- Holds four copper hoops apart on the end of a wound stator, 200 V three-phase; 30,000 a year.
- Datum: the flat tops of twelve tooth insulators, on which it rests; angles from the first tooth.
- Insulators: a notch 4 wide and 2.2 deep in each, every 30°, through a wall from radius 53.25 to 55.25.
- Hoops: 0.8 thick, 2.5 high, mean radii 43.9, 46.4, 48.9 and 51.4. Each starts at 266.5° and runs 352°; its angle must be fixed. Their wire forks open 5.3 above their lower edges.
- Coil wires, 0.7 over the enamel: twelve rise at radius 54.2 midway between teeth, twelve at radius 41.4 on the teeth.
- Housing wall at radius 57.7.
- Impregnated with resin after the wires are joined.

This is a ring of thin walls that must insulate, so I mould it in flame-retardant PBT with 30 % glass.

Four grooves, each 1 wide, take the 0.8 copper with 0.1 a side. That leaves 1.5 mm of wall between hoops. The walls end 4.7 above the underside, 1 above the copper, so the hoops' plain lengths cannot see each other directly. The forks open at 6.5, clear of the walls, and can be reached with a joining tool.

No wire is threaded. The inner edge at radius 42 clears the inner wires, and twelve open notches in the 1.2 mm floor let the outer ones pass. Two stops across the grooves, one at each end of the hoops' arc, fix the hoops' angle. Twelve lugs, 3.7 wide and 2 high, drop into the insulators' notches and centre the ring.

The part in build123d (millimetres):

```python
"""Connection ring. It carries the bus rings in four grooves. The coils' ends pass outside and inside it, so nothing is threaded."""

from build123d import *

TEETH = 12
YOKE_AT = 53.5
LINER = 0.25
CHEEK_T = 2
COIL_TO = YOKE_AT - LINER
LUG_W, LUG_H = 3.7, 2
RING_R0, RING_R1, RING_FLOOR, RING_H, RING_WALL = 42, 55.4, 1.2, 4.7, 1.3
BUS_R = {"Star": 43.9, "U": 46.4, "V": 48.9, "W": 51.4}
BUS_T = 0.8
BUS_PLAY = 0.2
BUS_START = 266.5
BUS_ARC = 352
START_R = 54.2
WIRE_NOTCH_W = 1.2


def rearward(z):
    return Plane.XY.offset(z)


def notch(width, length):
    """A U, round about the origin and open toward +x."""
    with BuildSketch() as flat:
        with Locations((length / 2, 0)):
            SlotCenterToCenter(length, width)
    return flat.sketch


SLOT_ANGLE = 180 / TEETH

groove = BUS_T + BUS_PLAY
rim = BUS_R["W"] + groove / 2 + RING_WALL
with BuildPart() as ring:
    with BuildSketch():
        Circle(RING_R1)
        Circle(RING_R0, mode=Mode.SUBTRACT)
        with PolarLocations(START_R, TEETH, SLOT_ANGLE):
            add(notch(WIRE_NOTCH_W, 3), mode=Mode.SUBTRACT)
    extrude(amount=RING_FLOOR)
    with BuildSketch(rearward(RING_FLOOR)):  # the walls between the bus rings, and two stops that clock these by their ends
        Circle(rim)
        for r in sorted(BUS_R.values(), reverse=True):
            Circle(r + groove / 2, mode=Mode.SUBTRACT)
            Circle(r - groove / 2)
        Circle(RING_R0, mode=Mode.SUBTRACT)
        for angle, side in ((BUS_START, -1), (BUS_START + BUS_ARC, 1)):
            with PolarLocations((RING_R0 + rim) / 2, 1, angle):
                with Locations((0, side * (RING_WALL + BUS_PLAY) / 2)):
                    Rectangle(rim - RING_R0 - RING_WALL, RING_WALL)
    extrude(amount=RING_H - RING_FLOOR)
    with BuildSketch():
        with PolarLocations(COIL_TO + CHEEK_T / 2 + 0.2, TEETH):
            Rectangle(1.4, LUG_W)
    extrude(amount=-LUG_H)

result = ring.part
```
